A 16 g camera hangs in a drone's nose on soft dampers; design its carrier. Datum: craft centre on the floor; y rearward, z up.

- Camera: 20 mm wide, M2 side threads on its tilt axis at y -50.4, z 16. The case, 20 mm high and bevelled to 16 at the rear, ends 5.1 mm behind the axis, with a 16 mm wide cover beyond, 12 mm high at its end 9.3 mm behind the axis. Tilt from level to 40° up, with stops.
- Dampers: 2.2 mm necks, 2 mm long, at (±15.6, -53.8) and (0, -27.2), seat at z 21. The plate above starts at z 25, with a 24 mm wide notch for the camera ahead of y -37.4.
- A fixed 3.5 mm post stands at (0, -33.4).
- A guard lies below, top at z 3, solid at y -35.8 to -31.0, round the post, and at y -51.2 to -49.2.
- Blades turn at (±34.8, -32.3), radius 25.3, z 7.4 to 12.3; their top falls outward, to z 10.7 at radius 23.6 and 10.1 at the tip. Stay 2 mm clear at full travel.
- The dampers' barbs must not be loaded beyond 0.6 mm of travel.
- 1,200 a year.

The shape has to reach three dampers, two camera screws, a post and a guard while dodging two propellers. Printing it in PA12 makes that one light piece without a mould.

Two cheeks, 2 mm thick, clamp the camera's sides. Ledges on them and a tongue at the rear take the dampers, each 2 mm thick to suit the necks. A yoke behind the camera joins the cheeks. Wedges behind the case stop it with one face when level and with the other at 40°.

A knock would otherwise pull the dampers out or swing the camera into the blades. A trunk of 3.8 mm radius therefore surrounds the post with 0.6 mm of play. It ends 0.6 mm above the guard, as does a 5 mm wide keel that reaches forward to the guard's front strip. Cheeks and wedges keep 3 mm from the blades at rest and over 2 mm on both stops; the dampers alone resist yaw.

The model, in build123d:

```python
"""Camera cradle. In the craft's axes: two cheeks with a ledge each, and the yoke behind the camera."""

import math
from build123d import *

M2_CLEAR = 2.2
HEAD_H = 1.0
PLATE_T = 2.0
POST_D = 3.5
POST_L = 22.0
GUARD_Z = HEAD_H
POST_Z = GUARD_Z + PLATE_T
PLATE_Z = POST_Z + POST_L
SPINE_Y = 33.4
TILT_Y = -50.4
TILT_Z = 16.0
TILT_MOST = 40
CAMERA_W = 20.0
CASE_TO = 5.1
COVER_W = 16.0
CHEEK_T, CHEEK_Z, WEDGE_Z, LEDGE_Z, LEDGE_T, LEDGE_X = 2.0, 13.5, 12.6, 21.0, 2.0, 18.8  # cheeks and wedges keep 3 from the blades
SWAY, SINK, TRUNK_R, KEEL_W, KEEL_T, KEEL_END = 0.6, 0.6, 3.8, 5.0, 1.4, -51.2  # the cradle's free travel, and its stops
DAMPER_X, DAMPER_Y, DAMPER_REAR_Y = 15.6, -53.8, -27.2
DAMPER_NECK = 2.2
DAMPERS = [(DAMPER_X, DAMPER_Y), (-DAMPER_X, DAMPER_Y), (0, DAMPER_REAR_Y)]
UP = (Align.CENTER, Align.CENTER, Align.MIN)


def polar(r, angle, about=(0, 0)):
    return about[0] + r * math.cos(math.radians(angle)), about[1] + r * math.sin(math.radians(angle))


def outline(points, mirrored=False):
    """A face through (x, y) points; (x, y, r) is reached by an arc, clockwise if r > 0. mirrored: the points are one half, from and to x = 0."""
    with BuildSketch(mode=Mode.PRIVATE) as face:
        with BuildLine():
            for a, b in zip(points, points[1:] + ([] if mirrored else points[:1])):
                RadiusArc(a[:2], b[:2], b[2]) if len(b) > 2 else Line(a[:2], b)
            if mirrored:
                mirror(about=Plane.YZ)
        make_face()
    return face.sketch_local


inner, outer, under, back = CAMERA_W / 2, CAMERA_W / 2 + CHEEK_T, LEDGE_Z - LEDGE_T, TILT_Y + CASE_TO
with BuildPart() as cradle:
    with BuildSketch(Plane.YZ.offset(inner)):
        add(outline([(-63.5, 21.3), (-62, 17.2), (-57.5, 13), (-49, 13), (-48, CHEEK_Z), (back + 3, CHEEK_Z), (-39, 18), (-39, 22.6), (-42, 24), (-60.8, 24)]))
    extrude(amount=CHEEK_T)
    # a wedge behind the camera's case: the case lies on its lower face when level, on its upper face at full tilt
    apex = (back, TILT_Z - CASE_TO * math.tan(math.radians(TILT_MOST / 2)))
    with BuildSketch(Plane.YZ.offset(inner)):
        add(outline([apex, (back, WEDGE_Z), (back + 0.8, WEDGE_Z), (back + 3, CHEEK_Z), (-39, 18), (-39, 19), polar(6.5, 90 - TILT_MOST, apex)]))
    extrude(amount=COVER_W / 2 + 0.4 - inner)
    ledge = [(outer, -61.5), (LEDGE_X, -57), (LEDGE_X, -51.5), (outer, -47.5)]
    with BuildSketch(Plane.XY.offset(under)):
        add(outline(ledge))
    extrude(amount=LEDGE_T)
    with BuildSketch(Plane.XY.offset(under)):
        add(outline(ledge[:2] + [(LEDGE_X, -56.2), (outer, -56.2)]))
    with BuildSketch(Plane.XY.offset(under - 4)):
        add(outline([(outer, -58.5), (outer + 0.3, -58.3), (outer + 0.3, -56.2), (outer, -56.2)]))
    loft()
    with BuildSketch(Plane.XY.offset(under - 1)):
        add(outline([(0, -37.6), (inner - 1.6, -37.6), (inner, -39.2), (outer, -39.2), (outer - 3.4, -35.2), (0, -35.2)]))
    extrude(amount=4.6)
    mirror(about=Plane.YZ)
    with BuildSketch(Plane.XY.offset(under)):
        add(outline([(0, -35.5), (8, -35.5), (2.6, DAMPER_REAR_Y + 1.6), (0, DAMPER_REAR_Y + 3.05, -3.05)], True))
    extrude(amount=LEDGE_T)
    # a trunk round the nose post and a keel under the camera land on the lower guard after 0.6 of travel, to spare the dampers' barbs
    floor, front = POST_Z + SINK, -SPINE_Y - TRUNK_R
    with Locations((0, -SPINE_Y, floor)):
        Cylinder(TRUNK_R, LEDGE_Z - floor, align=UP)
    with BuildSketch(Plane.YZ):
        add(outline([(KEEL_END, floor), (-SPINE_Y, floor), (-SPINE_Y, 12), (front - 1, 12), (front - 3.6, 8.4), (front - 7.4, floor + KEEL_T + 0.6), (TILT_Y + 3.4, floor + KEEL_T), (KEEL_END, floor + KEEL_T)]))
    extrude(amount=KEEL_W / 2, both=True)
    with Locations((0, -SPINE_Y, PLATE_Z)):
        Hole(POST_D / 2 + SWAY, POST_L)
    with Locations(*[(x, y, LEDGE_Z) for x, y in DAMPERS]):
        Hole(DAMPER_NECK / 2, LEDGE_T)
    with Locations(Plane.YZ.offset(outer)), Locations((TILT_Y, TILT_Z)):
        Hole(M2_CLEAR / 2 + 0.05, 2 * outer)

result = cradle.part
```
